In a robot joint, the fixed ring of a strain-wave gear has to be held from the output bearing's side, so that the gear can be meshed on the bench; the torque reaches 37 N m and 180 are needed a year. Measured from the bearing's inner end face, a housing shoulder lies at 5.5 mm, where the bore steps from 72 to 60 mm, and the gear ring's face at 8.5 mm. The ring is centred by the 60 mm bore and has eight M3 threads, 5 mm deep, on a 54 mm circle, for screws 10 mm long. Twelve M2.5 screws on a 66 mm circle clamp the bearing to the shoulder, and a 43 mm gear cup turns inside.

The carrier links the gear ring to the housing and needs no screws of its own there. Its 5.5 mm flange lies between bearing and shoulder, and the bearing's twelve screws pass through it.

The gear ring already centres itself in the bore. So the carrier stays 0.6 mm smaller than both bores, at 71.4 and 59.4 mm, and can't fight it. What matters is that the ring's face and the flange's seat on the shoulder are parallel, and both are turned in one chucking. The flange's other face squares the bearing, so it is turned parallel to them within 0.015 mm in the second chucking.

The M3 heads must stay clear of the bearing. They lie in a recess 60.5 mm across and 3.5 mm deep, on 5 mm of metal. A 45 mm bore clears the cup by 1 mm a side.

Between recess and flange only 2 mm remain, at 30 mm radius: 37 / 0.03 = 1.2 kN over 377 mm² is 3.3 MPa. 7075 gives this thin ring strength to spare.

The model, in OpenSCAD:

```openscad
// Small spline carrier. z runs along the joint's axis, from the bearing toward the gear; the bearing's inner end face lies at z = -38.
// Holds the circular spline from the output bearing's side, under the ring screws, so that the gear is meshed on the bench and its cam enters last.

$fn = 96;
eps = 0.2;

LEAD = 0.5;  // lead-in chamfer
EDGE = 0.3;  // broken edges

face = -50;  // output face

// crossed roller bearing
bearing_d = 72;
bearing_w = 11;
ring_pcd = 66;
ring_clear = 2.9;  // M2.5
ring_screws = 12;

// strain-wave gear
gear_d = 60;
gear_l = 14;
spline_w = 5;
spline_pcd = 54;
spline_clear = 3.4;  // M3
carrier_flange = 5.5;
carrier_recess = [60.5, 3.5];  // diameter, depth
cup_d = 43;

RING_SCREWS = 8;  // in the circular spline
SPLINE_GAP = 0.5;  // between circular spline and bearing plate
CARRIER_PLAY = 0.6;  // off the carrier's diameters, as the spline is the pilot

seat_z = face + 1 + bearing_w;
flange_z = seat_z + carrier_flange;
spline_z = seat_z + gear_l;
carrier_z = spline_z - SPLINE_GAP - spline_w;
floor_z = seat_z + carrier_recess[1];

recess = carrier_recess[0] / 2;
bore = cup_d / 2 + 1;
flange = (bearing_d - CARRIER_PLAY) / 2;
sleeve = (gear_d - CARRIER_PLAY) / 2;

function xy(p) = [p[0], p[1]];
function toward(a, b, distance) = a + (b - a) * distance / norm(b - a);

// The points of an outline whose corners are [x, y], or [x, y, chamfer].
function broken(corners) = let (n = len(corners)) [
    for (i = [0 : n - 1])
        let (
            here = corners[i],
            before = corners[(i + n - 1) % n],
            after = corners[(i + 1) % n]
        )
        each len(here) == 2
            ? [here]
            : [toward(xy(here), xy(before), here[2]), toward(xy(here), xy(after), here[2])]
];

module bolt_circle(d, pcd, count, z, depth, start = 0) {
    for (k = [0 : count - 1])
        rotate([0, 0, start + 360 * k / count])
            translate([pcd / 2, 0, z - eps])
                cylinder(d = d, h = depth + 2 * eps);
}

module spline_carrier_body() {
    rotate_extrude($fn = 192)
        polygon(broken([
            [recess, seat_z, EDGE],
            [flange, seat_z, EDGE],
            [flange, flange_z, LEAD],
            [sleeve, flange_z],
            [sleeve, carrier_z, EDGE],
            [bore, carrier_z, EDGE],
            [bore, floor_z, LEAD],
            [recess, floor_z]
        ]));
}

module spline_screw_holes() {
    bolt_circle(spline_clear, spline_pcd, RING_SCREWS, floor_z, carrier_z - floor_z);
}

module ring_screw_holes() {
    bolt_circle(ring_clear, ring_pcd, ring_screws, seat_z, carrier_flange, 180 / ring_screws);
}

module spline_carrier() {
    difference() {
        spline_carrier_body();
        spline_screw_holes();
        ring_screw_holes();
    }
}

spline_carrier();
```
